- What it does: stiffens the doorway of a sheet-steel control cabinet, and gives the door something to seal and lock against.
- Datum: the cabinet's centreline, its floor, and the door's outer face, measured inward.
- Cabinet: 636 mm wide inside, and 703 high at the front, from the floor to the lip of the desk above the door.
- Seal: glued to the door, hollow, 10 mm wide. Its inner edge is 576 x 669 mm, centred 351.5 mm above the floor. Free, it reaches 17 mm in; it wants 2 mm of squeeze.
- Lock: pivot 267 mm left, 332 mm up. Its tongue, 18 wide and 45 long, turns 18 mm in.
- Hinges: M4 screws from behind, 304 mm right, at heights 95, 111, 565 and 581.
- A loaded switchgear plate, 560 x 620 mm, must pass through.
- Dusty workshop; 20 a year.

Seal and lock set the thickness between them. The front face must lie 15 mm in to squeeze the seal by 2, and the tongue bears on the back at 18, so the frame is 3 mm plate. S235, laser-cut in one piece, stays flat under the seal and is welded to the cabinet along all four sides.

The opening is 572 x 665 mm with corners of radius 10. It passes the switchgear plate with 6 mm to spare on each side, and ends 2 mm inside the seal, which therefore has metal under its whole width. That leaves 32 mm of frame at the sides and 19 mm above and below.

The locked tongue overlaps the frame by 267 + 45 − 286 = 26 mm. Turned upright, it reaches only 276 mm from the centreline and swings out with the door. Four 5 mm holes give the M4 hinge screws some play to hang the door straight.

The part in CadQuery (millimetres):

```python
"""Door frame. The door's seal presses on its face, and the lock's cam turns behind it. z = 0 lies 62 below the cabinet's floor."""

import cadquery as cq

SHEET = 2
CONSOLE_W = 640
CONSOLE_Z = 60
CONSOLE_IN = CONSOLE_W - 2 * SHEET
DOOR_TOP = 765
DOOR_Z = (65, 762)
DOOR_FRAME_Y = (15, 18)
DOORWAY = (572, 665)
DOOR_HINGE, DOOR_HINGE_Z = (311, 6), (180, 650)


def row(count, pitch):
    return [(k - (count - 1) / 2) * pitch for k in range(count)]


HINGE_TAPS = [(-7, z - 15) for z in row(2, 16)]
DOOR_FRAME_HOLES = [(DOOR_HINGE[0] + x, at + z) for at in DOOR_HINGE_Z for x, z in HINGE_TAPS]

thickness = DOOR_FRAME_Y[1] - DOOR_FRAME_Y[0]
back = cq.Workplane("XZ", origin=(0, DOOR_FRAME_Y[0], 0))

doorway = (
    back.center(0, sum(DOOR_Z) / 2)
    .rect(*DOORWAY)
    .extrude(-thickness)
    .edges("|Y")
    .fillet(10)
)

result = (
    back.center(0, (CONSOLE_Z + SHEET + DOOR_TOP) / 2)
    .rect(CONSOLE_IN, DOOR_TOP - CONSOLE_Z - SHEET)
    .extrude(-thickness)
    .cut(doorway)
    .copyWorkplane(back)
    .pushPoints(DOOR_FRAME_HOLES)
    .hole(5)
)
```
